In the rear of each large robot joint a round circuit board stands still while wires come up through its middle from a turning sleeve. Design the part that lines the board's hole and anchors the wires, so their twist never reaches the plugs.

Datum is the board's underside, on the axis. The board is 1.6 mm thick. Its hole is 22 mm across with one flat, 10 mm from the axis. The part goes in from above and is glued to the board, which holds it down when the wires are pulled. The sleeve below has a 13 mm bore, ends 2.3 mm under the board and turns 270° each way. Up to six wires form a bundle of 4.6 mm at most; they must be held on the side opposite the flat. Above the board, keep within a 26 mm circle and 25 mm of height, because plugs and the cover are close.

The load is only the wires' twist and a pull when someone unplugs them. Three joints a robot, 50 robots a year.

The part must insulate, fit a D-shaped hole and hold a cable tie. Sintered PA12 does all three in one small piece.

Its lower 1.6 mm fills the hole with 0.1 mm of play. The flat takes the twist of the wires, so the glue doesn't have to. Above it a rim of 23.6 mm, 2.5 mm thick, rests on the board and stops the part from falling through.

The bore is 13 mm, like the sleeve's. It opens to 15 mm at the bottom, so wires that swing with the sleeve meet a slope and no edge.

Opposite the flat a tongue rises 10.5 mm from the rim. It is 8 mm wide, with a waist of 4 mm for the tie. The tie sits 6.5 mm above the rim, and the whole part ends 14.6 mm above the datum.

The model, in CadQuery:

```python
"""Large cable collar."""

import cadquery as cq

TUBE, LINER = 20, 13
BOARD = 1.6
TONGUE, TONGUE_W, TONGUE_L, TIE_AT, COLLAR_H = 3, 4, 10.5, 6.5, 2.5  # the tongue takes a tie round the wires; TONGUE_W is half its width


def tongue():
    """Stands on the XY plane, on its +x side; the tie lies in its waist."""
    x, waist = TUBE / 2 - 1.2 - TONGUE, (TIE_AT - 2, TIE_AT + 2)
    front = (
        cq.Workplane("YZ", origin=(x, 0, 0))
        .moveTo(0, -1)
        .lineTo(TONGUE_W, -1)
        .lineTo(TONGUE_W, waist[0])
        .lineTo(TONGUE_W / 2 + 1, waist[0])
        .tangentArcPoint((TONGUE_W / 2, waist[0] + 1), relative=False)
        .lineTo(TONGUE_W / 2, waist[1] - 1)
        .tangentArcPoint((TONGUE_W / 2 + 1, waist[1]), relative=False)
        .lineTo(TONGUE_W, waist[1])
        .lineTo(TONGUE_W, TONGUE_L)
        .lineTo(0, TONGUE_L)
        .mirrorY()
        .extrude(TONGUE)
    )
    side = (
        cq.Workplane("XZ")
        .moveTo(x + 1, -1)
        .lineTo(x + TONGUE, -1)
        .lineTo(x + TONGUE, TONGUE_L)
        .lineTo(x + 1, TONGUE_L)
        .tangentArcPoint((x, TONGUE_L - 1), relative=False)
        .lineTo(x, 0)
        .close()
        .extrude(TONGUE_W, both=True)
    )
    rod = cq.Workplane("XY", origin=(0, 0, -1)).circle(x + TONGUE - 0.05).extrude(TONGUE_L + 1)
    return front.intersect(side).intersect(rod)


def board_hole(play=0):
    """The drive board's middle hole: its flat keeps the cable collar from turning."""
    r = TUBE / 2 + 1 - play
    return cq.Sketch().circle(r).push([(1 - 2 * r, 0)]).rect(2 * r, 2 * r, mode="s").reset()


top = BOARD + COLLAR_H

collar = cq.Workplane("XY", origin=(0, 0, BOARD)).circle((TUBE + 3.6) / 2).extrude(COLLAR_H)
bore = (
    cq.Workplane("XZ")
    .polyline([(0, 0), (LINER / 2 + 1, 0), (LINER / 2, 1), (LINER / 2, top), (0, top)])
    .close()
    .revolve(360, (0, 0, 0), (0, 1, 0))
)

result = (
    cq.Workplane("XY")
    .placeSketch(board_hole(0.1))
    .extrude(BOARD)
    .union(collar)
    .cut(bore)
    .union(tongue().translate((0, 0, top)))
)
```
